This cap closes a stepper motor behind its 42 mm square core, centres the rear bearing on the core's 26 mm bore and backs the plug socket; 200,000 a year. Measured backwards from the core's rear face, the rotor stops 1.7 mm inside the bore, the 16 mm bearing ends at 5.6 mm with a 0.4 mm wave washer behind it, four M3 screws on a 31 mm square seat their 5.6 × 2.4 mm heads at 5.2 mm, the winding fills a 37.8 mm octagon round a 27.8 mm opening to 3.6 mm, and to 4.6 mm at wire pegs on two of its corners, and a 16 mm wide socket lies on a board that spans 5.4 to 6.2 mm and reaches 25.7 mm from the axis, with joints and peg heads under it to 6.8 mm. The bearing brings 26 N sideways and 28 N endways, each screw 1,000 N; the room ends 9.5 mm behind the core and, except at the socket, is 43 mm square.

The shape is mostly pockets and the number is high, so I die-cast it in A380 and turn only the fits and the face that meets the core. It is 9 mm long, with a 1.6 mm floor and walls of 1.8 mm at the rim.

A 25.98 mm spigot enters the bore by 1 mm and stays 0.7 mm from the rotor. It is turned together with the 16.01 mm bearing seat, so the two share one axis. The seat's floor lies 6 mm behind the core, which leaves the washer its 0.4 mm.

The counterbores are 3.8 mm deep and sink the heads by 1.4 mm. They would break into the cavity, so a pad backs each one.

The socket gets a window 16.2 mm wide at its foot, over a ledge that stands out 3.5 mm. Two rails and a rib end 0.25 mm short of the board. The cap therefore seats on the core alone, and a push on the plug still finds support.

The part in CadQuery (millimetres):

```python
"""Rear cap."""

import cadquery as cq
from math import cos, radians, tan

HOLE_SQUARE = 31
CAP_W, CAP_CHAMFER, CAP_BLEND = 42.2, 4, 2.5
CAP_DRAFT, CORE_DRAFT = 1, 3  # outer walls, cored walls
STOCK = 0.4  # cast on for turning
LEAD_IN = 0.3
SHAFT_HOLE_D = 8.5
CAVITY_AF, CAVITY_R = 38.6, 2  # octagonal room for the coil ends
CAST_FILLET = 0.5
SEAT_D = 16.01  # 16 H7 for a 625 bearing
REAR_H, REAR_EDGE_R = 9, 1.2
LEDGE_W, LEDGE_OUT, LEDGE_H, LEDGE_R, LEDGE_EDGE_R = 16, 3.5, 2.4, 1.2, 0.8
WINDOW_W = 16.2
RAIL_FROM = 20.8  # a push on the plug lays the board on a rail at each side of the window, under the socket's ears
REST_AT, REST_L, REST_W = 23.6, 1.4, 10  # and on a rib near the ledge's end
BOARD_PLAY = 0.25  # over rails and rib: the cap seats on the core alone, and doesn't clamp the board
REAR_FLOOR = 1.6
TRAY_W, TRAY_END = 13, 22.6  # room under the solder joints
SPIGOT_D, SPIGOT_H, SPIGOT_RELIEF = 25.98, 1, 0.2  # enters the stator bore
BOSS_DRAFT = 1.5
COUNTERBORE_D, COUNTERBORE_DEPTH = 6.5, 3.8  # the tie screws engage 3.3 of the front cap's 8 mm threads and leave 4.7 for the mounting screws
PAD_D, PAD_H = 8.2, 4.9  # backs each counterbore
CLEARANCE_D = 3.4  # for M3
SHEET = 0.5
STATOR_SHEETS = 33
POLES = 8
SHOE_BACK = 14.3
ROTOR_SHEETS = 13  # in each core
ROTOR_LEAD = 0.2  # past the stator's front face; it clears the rear cap's spigot by 0.7, and by 0.5 with the wave washer flat
MAGNET_H = 2
SPACER_H = 2.3
BEARING_W = 5
WASHER_FITTED = 0.4
SOCKET_H = 5.4
BOARD_T = 0.8
BOARD_INNER = 15
STACK = STATOR_SHEETS * SHEET
CORE_TOP = REAR_H + STACK
ROTOR_L = 2 * ROTOR_SHEETS * SHEET + MAGNET_H
ROTOR_TOP = CORE_TOP + ROTOR_LEAD
ROTOR_Z = ROTOR_TOP - ROTOR_L
REAR_BEARING_Z = ROTOR_Z - SPACER_H - BEARING_W
REAR_SEAT_Z = REAR_BEARING_Z - WASHER_FITTED
SOCKET_Z = REAR_H - SOCKET_H
BOARD_Z = SOCKET_Z - BOARD_T
REST_H = BOARD_Z - BOARD_PLAY - LEDGE_H  # rails and rib, from the ledge
POLE_PITCH = 360 / POLES
HALF_POLE = POLE_PITCH / 2
SCREW_XY = [(x * HOLE_SQUARE / 2, y * HOLE_SQUARE / 2) for x, y in ((1, 1), (-1, 1), (-1, -1), (1, -1))]


def slope(height, angle):
    return height * tan(radians(angle))


def octagon(across, corner):
    radius = across / 2 / cos(radians(HALF_POLE))
    return cq.Sketch().regularPolygon(radius, POLES, HALF_POLE).vertices().fillet(corner)


def rounded_rect(x, length, width, corner):
    return cq.Sketch().push([(x, 0)]).rect(length, width).reset().vertices().fillet(corner)


def ring(points, rounded=None):
    """A half section, given as (radius, z), revolved about z; the corner named rounded gets the casting fillet."""
    section = cq.Sketch().polygon([*points, points[0]])
    if rounded:
        section = section.vertices(cq.selectors.NearestToPointSelector((*rounded, 0))).fillet(CAST_FILLET)
    return cq.Workplane("XZ").placeSketch(section).revolve(360, (0, 0, 0), (0, 1, 0))


def hanging(sketch, top, depth, angle):
    """The sketch at the height top, drawn down with draft."""
    return cq.Workplane("XY").placeSketch(sketch).extrude(depth, taper=angle).mirror("XY", (0, 0, top / 2))


def cap_outline():
    return (
        cq.Sketch()
        .rect(CAP_W, CAP_W)
        .vertices()
        .chamfer(CAP_CHAMFER)
        .reset()
        .vertices()
        .fillet(CAP_BLEND)
    )


def board_rest():
    """The rib near the ledge's end."""
    return (
        cq.Workplane("XY", origin=(-REST_AT, 0, LEDGE_H))
        .slot2D(REST_W, REST_L, 90)
        .extrude(REST_H, taper=2 * CORE_DRAFT)
    )


def rear_room():
    """What the die's core forms in the rear cap: the coil cavity round the pads and the boss, and the socket's window."""
    top, boss_top = REAR_H + STOCK, REAR_H + SPIGOT_H + STOCK
    boss, out = SPIGOT_D / 2 + STOCK / 2, CAP_W / 2 + LEDGE_OUT
    room = hanging(octagon(CAVITY_AF, CAVITY_R), top, top - REAR_FLOOR, CORE_DRAFT)
    pad = ring([(0, REAR_FLOOR), (PAD_D / 2 + slope(PAD_H - REAR_FLOOR, CORE_DRAFT), REAR_FLOOR), (PAD_D / 2, PAD_H), (0, PAD_H)])
    for x, y in SCREW_XY:
        room = room.cut(pad.translate((x, y, 0)))
    room = room.cut(ring([(0, REAR_FLOOR), (boss + slope(boss_top - REAR_FLOOR, BOSS_DRAFT), REAR_FLOOR), (boss, boss_top), (0, boss_top)]))
    room = room.faces("<Z").edges().fillet(CAST_FILLET)

    # window, with the rails and the rib that back the board; outside the wall its sides and end shut on the die's cavity
    lean = slope(top - LEDGE_H, CORE_DRAFT)
    length = out + STOCK + lean - BOARD_INNER
    plan = cq.Sketch().push([(-BOARD_INNER - length / 2, 0)]).rect(length, WINDOW_W + 2 * lean).reset()
    rails = (
        cq.Workplane("XY", origin=(0, 0, LEDGE_H))
        .rect(2 * RAIL_FROM, CAP_W)
        .extrude(REST_H, taper=2 * CORE_DRAFT)
    )
    window = hanging(plan, top, top - LEDGE_H, CORE_DRAFT).cut(rails).cut(board_rest())

    tray = rounded_rect(-(TRAY_END + BOARD_INNER) / 2, TRAY_END - BOARD_INNER, TRAY_W, LEDGE_R)
    return room.union(window).union(hanging(tray, BOARD_Z, BOARD_Z - REAR_FLOOR, 2 * CORE_DRAFT))


def rear_outside():
    """What the die's cavity forms: the walls, the ledge and the rear face."""
    walls = hanging(cap_outline(), REAR_H + STOCK, REAR_H + STOCK, CAP_DRAFT)
    walls = walls.faces("<Z").edges().fillet(REAR_EDGE_R)
    # under the socket
    plan = rounded_rect(-CAP_W / 2, 2 * LEDGE_OUT, LEDGE_W, LEDGE_R)
    ledge = hanging(plan, LEDGE_H, LEDGE_H, CORE_DRAFT).faces("<Z").edges().fillet(LEDGE_EDGE_R)
    counterbores = (
        cq.Workplane("XY")
        .pushPoints(SCREW_XY)
        .circle(COUNTERBORE_D / 2)
        .extrude(COUNTERBORE_DEPTH, taper=CORE_DRAFT)
    )
    return walls.union(ledge).union(board_rest()).cut(counterbores)


def rear_cores():
    """The pins of the die's core: the bearing seat with the centre hole, and the four tie screws' holes."""
    top, boss_top = REAR_H + STOCK, REAR_H + SPIGOT_H + STOCK
    seat, hole, screw = SEAT_D / 2 - STOCK, SHAFT_HOLE_D / 2, CLEARANCE_D / 2
    corner = (seat - STOCK / 2, REAR_SEAT_Z + STOCK)
    centre = ring([(0, 0), (hole, 0), (hole + slope(REAR_SEAT_Z, CORE_DRAFT), REAR_SEAT_Z + STOCK), corner, (seat + STOCK / 2, boss_top), (0, boss_top)], corner)
    pin = ring([(0, COUNTERBORE_DEPTH), (screw, COUNTERBORE_DEPTH), (screw + slope(top - COUNTERBORE_DEPTH, BOSS_DRAFT), top), (0, top)])
    return [centre, *[pin.translate((x, y, 0)) for x, y in SCREW_XY]]


def rear_casting():
    """The rear cap as cast. z = 0 is its outer face."""
    top, boss = REAR_H + STOCK, SPIGOT_D / 2 + STOCK / 2
    casting = rear_outside().cut(rear_room())
    casting = casting.union(ring([(0, top), (boss + slope(SPIGOT_H, BOSS_DRAFT), top), (boss, top + SPIGOT_H), (0, top + SPIGOT_H)]))
    for core in rear_cores():
        casting = casting.cut(core)
    return casting


def rear_profile():
    """What is turned, as (radius, z): the spigot and the bearing seat."""
    spigot, seat, top = SPIGOT_D / 2, SEAT_D / 2, REAR_H + SPIGOT_H
    outer = [(spigot - LEAD_IN, top), (spigot, top - LEAD_IN), (spigot, REAR_H - SPIGOT_RELIEF)]
    inner = [(seat + LEAD_IN, top), (seat, top - LEAD_IN), (seat, REAR_SEAT_Z)]
    return outer, inner


outer, inner = rear_profile()
clear = SHOE_BACK
turned = ring([(0, REAR_SEAT_Z), *inner[::-1], *outer, (clear, REAR_H - SPIGOT_RELIEF), (clear, REAR_H), (CAP_W, REAR_H), (CAP_W, CAP_W), (0, CAP_W)])

result = rear_casting().cut(turned)
```
